This is the lid and face of an outdoor power supply, IP54, with a mains converter inside, so it must not feed a flame. Measure x from the middle, y up from the lower edge and depth behind the outer face.

The tub's rim is a rounded rectangle, x ±96 and y 11 to 117, with a 2.6 mm wall ending 4.2 deep; a 2.5 mm sponge cord seals it. Four wells with 4.4 mm holes meet the lid 15 deep at (±78, 26) and (±65, 103). A circuit board needs support 10 deep at (−50, 52) and (33, 52). Its switch tip lies 5 deep at (0, 52), needs 0.25 mm of travel, and is worked through a soft 42 mm button bonded to the face.

The 1 kg supply hangs from a cradle 120 wide that bears at y = 148, and people carry it by hand. 100,000 a year.

Mains inside and weather outside settle the material: flame-retardant PC-ABS, injection moulded with a 2.6 wall. It must be a UV-stabilised grade, because sunlight turns plain PC-ABS brittle.

The face is 204 × 166. Its upper part has an opening 136 × 28 that takes the cradle or a hand. Round the tub's rim, a spigot inside and a lip outside form a groove. The cord is squeezed there from 2.5 to 1.6, and water has to turn two corners to reach it.

A separate key would need its own seal. I cut a tongue in the face instead, 12 wide and 1.6 thick, under a recess 1 deep for the button, which is bonded all round and covers the slot. A small plunger sits 14 from the tongue's root. To close the gap of 0.3 and work the switch it moves 0.55, which strains the root by 3 × 1.6 × 0.55 / (2 × 14²) = 0.7 %.

Four bosses reach down to the tub's wells and two smaller ones hold the board, all with blind pilots, so no screw pierces the face.

The model, in CadQuery:

```python
"""Supply top. z = 0 is the outer face, and depth behind it is -z. The start key is a tongue in its face; the button is bonded over it round its rim."""

import math
import cadquery as cq

WALL = 2.6
DRAFT = 1.0
FINE_DRAFT = 0.6  # bosses and plunger
PILOT = 3.1
BOSS = 7.8
SMALL_PILOT = 2.3
SMALL_BOSS = 6.0
# Rectangles: x0, x1, y0, y1, corner radius
SUPPLY_FACE, SUPPLY_RIM, SUPPLY_LOOP = (-102, 102, 0, 166, 9), 11, (-68, 68, 120, 148, 12)
SUPPLY_TUB = (-96, 96, 11, 117, 9)
SUPPLY_SCREWS, SUPPLY_JOINT = [(-78, 26), (78, 26), (-65, 103), (65, 103)], -15
BUTTON_AT = (0, 52)
BUTTON_D = 42
KEY_TONGUE = (6, 14)  # half its width, and its root's distance from the switch
KEY_BOARD_AT = (-14, BUTTON_AT[1])
KEY_BOARD_Z = -11.6
KEY_BOARD_HOLES = [(-36, 0), (47, 0)]


def lean(height, draft=DRAFT):
    return abs(height) * math.tan(math.radians(draft))


def outline(oblong, z=0, inset=0):
    """A closed wire round a rectangle with rounded corners, moved inward by inset."""
    x0, x1, y0, y1, r = oblong
    x0, x1, y0, y1, r = x0 + inset, x1 - inset, y0 + inset, y1 - inset, r - inset
    return (
        cq.Workplane("XY", origin=(0, 0, z))
        .moveTo(x0 + r, y0)
        .lineTo(x1 - r, y0)
        .tangentArcPoint((x1, y0 + r), relative=False)
        .lineTo(x1, y1 - r)
        .tangentArcPoint((x1 - r, y1), relative=False)
        .lineTo(x0 + r, y1)
        .tangentArcPoint((x0, y1 - r), relative=False)
        .lineTo(x0, y0 + r)
        .tangentArcPoint((x0 + r, y0), relative=False)
        .close()
        .val()
    )


def drafted(oblong, z0, z1, draft=DRAFT, inset=0):
    """An outline at z0, drawn to z1 and narrowing on the way (widening, if the draft is negative)."""
    wires = [outline(oblong, z0, inset), outline(oblong, z1, inset + lean(z1 - z0, draft))]
    return cq.Workplane(obj=cq.Solid.makeLoft(wires, True))


def turned(profile, place=(0, 0)):
    """A profile (radius, height) revolved about an upright axis through place."""
    return cq.Workplane("XZ").polyline(profile).close().revolve(360, (0, 0), (0, 1)).translate((*place, 0))


def post(place, z0, z1, d, draft=FINE_DRAFT):
    """A round boss, d across at its tip z1 and wider at its root z0."""
    return turned([(0, z0), (d / 2 + lean(z1 - z0, draft), z0), (d / 2, z1), (0, z1)], place)


def pilot(place, mouth, end, d=PILOT):
    """A thread-forming screw's hole, with its lead-in."""
    way = math.copysign(1, end - mouth)
    return turned(
        [
            (0, mouth - way),
            (d / 2 + 0.5, mouth - way),
            (d / 2 + 0.5, mouth),
            (d / 2, mouth + 0.6 * way),
            (d / 2 - lean(end - mouth, 0.55), end),
            (0, end),
        ],
        place,
    )


half, root = KEY_TONGUE
tongue = (
    cq.Workplane("XY")
    .box(2 * half, half + root + 5, 5, centered=(True, False, False))
    .edges("|Z")
    .fillet(3)
    .translate((0, -half, -4))
)
tongue_slot = (
    cq.Workplane("XY")
    .box(2 * (half + 1.6), half + 1.6 + root, 3, centered=(True, False, False))
    .translate((0, -half - 1.6, -3))
    .cut(tongue)
)
board_posts = [(KEY_BOARD_AT[0] + x, KEY_BOARD_AT[1] + y) for x, y in KEY_BOARD_HOLES]

# Face, with the carrying loop
top = (
    drafted(SUPPLY_FACE, -SUPPLY_RIM, 0, 2)
    .cut(drafted(SUPPLY_LOOP, -SUPPLY_RIM - 1, 1, -DRAFT))
    .faces(">Z")
    .edges()
    .fillet(2)
)
top = top.cut(
    drafted(SUPPLY_FACE, -SUPPLY_RIM - 1, -WALL, 2, 2.2).cut(drafted(SUPPLY_LOOP, -SUPPLY_RIM - 2, 0, -DRAFT, -2.2))
)

# Spigot and outer lip: the seal lies in the groove between them, over the tub's rim
spigot = drafted(SUPPLY_TUB, -1, -WALL - 5, 6, WALL + 0.05).cut(
    drafted(SUPPLY_TUB, -WALL, -WALL - 6, -DRAFT, WALL + 2.1)
)
lip = drafted(SUPPLY_TUB, -1, -WALL - 5, DRAFT, -1.8).cut(drafted(SUPPLY_TUB, -WALL, -WALL - 6, -DRAFT, -0.1))
top = top.union(spigot).union(lip)

# Bosses and the key's plunger
for p in SUPPLY_SCREWS:
    top = top.union(post(p, -1, SUPPLY_JOINT, BOSS))
top = top.union(post(BUTTON_AT, -1, -4.7, 2.4))
for p in board_posts:
    top = top.union(post(p, -1, KEY_BOARD_Z + 1.6, SMALL_BOSS))

# Recess for the button, the tongue's slot and screw holes
recess = cq.Workplane("XY", origin=(*BUTTON_AT, -1)).circle((BUTTON_D + 0.3) / 2).extrude(2)
top = top.cut(recess).cut(tongue_slot.translate((*BUTTON_AT, 0)))
for p in SUPPLY_SCREWS:
    top = top.cut(pilot(p, SUPPLY_JOINT, -WALL))
for p in board_posts:
    top = top.cut(pilot(p, KEY_BOARD_Z + 1.6, -1.4, SMALL_PILOT))

result = top
```
